- Job: a soft end stop under the tail of a delivery robot's suspension rocker. It ends the rocker's downward swing at 7 degrees.
- Datum: the chassis pan's top face, and the axis of an upright steel tube, 12.7 across, that stands on it. The stop sits round this tube.
- The rocker hinges 140 ahead of the tube's axis and 62 above the pan. Its flat underside lies 20 below the hinge, and it is 36 wide.
- The tube passes through a 20 hole in the rocker, centred 1 mm further back.
- Load: up to about 240 N, if the loaded robot tips onto its front casters; otherwise the hanging wheel's weight.
- Indoors, dry, some dust. It must stay put without care.
- 4,000 a year.

The stop has to catch the rocker at one angle and soften the knock, so it is a plain ring of natural rubber, sawn from extruded tube. No mould is needed.

- **Outside 30.** The rocker's hole is 20 across, which leaves a ring 5 wide to land on. The pressure is 240 / 393 mm² = 0.6 MPa, easy for rubber.
- **Bore 11.7.** It is 1 smaller than the tube, because an extruded bore of this size varies by about 0.5 either way even in the fine class. At 0.4 smaller, some sleeves would be loose by 0.1. As it is, every sleeve grips by 0.5 to 1.5 when pushed on and needs no glue. Soapy water eases the tightest ones on.
- **Length 22.8.** At 7 degrees the rocker's underside is lowest over the sleeve's rear edge, 155 behind the hinge: 62 − 155 × tan 7° − 20 / cos 7° = 22.8. That edge touches first, and the rest follows as the rubber gives.
- **Hardness 80 Shore A.** The rocker lands at 7 degrees, but a heavy load carries it further. Over the sleeve's axis it first sinks 15 × tan 7° = 1.8 to come level with the sleeve's top. With a modulus of about 9 MPa, 240 N then squeezes the ring of 393 mm² by 240 × 22.8 / (9 × 393) = 1.5. Together that is about 3.4 at 140 from the hinge, or 1.4 degrees, so if the robot tips the swing ends at about 8.4 degrees, not 7. At 8.5 the rear edge of the rocker's hole meets the tube, so the rubber must not be softer: at 70 Shore A, with about 6 MPa, the squeeze would be 2.3 and the swing would run to about 8.7.

The model, in CadQuery:

```python
"""Droop sleeve."""

from math import cos, radians, tan
import cadquery as cq

plate = 3
pan_z = 36
rod_y = 42
carrier_h = 40
carrier_z = 81
pivot_y = -98
pivot_z = carrier_z + carrier_h / 2
droop = 7
droop_sleeve_d = 30
sleeve_grip = 1  # an extruded bore varies by 0.5 either way
seat_stop = (12.7, 1.2)  # tube: outside, wall


def slope(angle):
    return tan(radians(angle))


pan_top = pan_z + plate


def carrier_face(y, turn, way):
    """How high the carrier's top (1) or underside (-1) passes over y when it is turned."""
    return pivot_z + (y - pivot_y) * slope(turn) + way * carrier_h / 2 / cos(radians(turn))


droop_sleeve_l = round(carrier_face(rod_y + droop_sleeve_d / 2, -droop, -1) - pan_top, 1)
droop_sleeve_bore = seat_stop[0] - sleeve_grip
outside = droop_sleeve_d
bore = droop_sleeve_bore
height = droop_sleeve_l

result = cq.Workplane("XY").circle(outside / 2).circle(bore / 2).extrude(height)
```
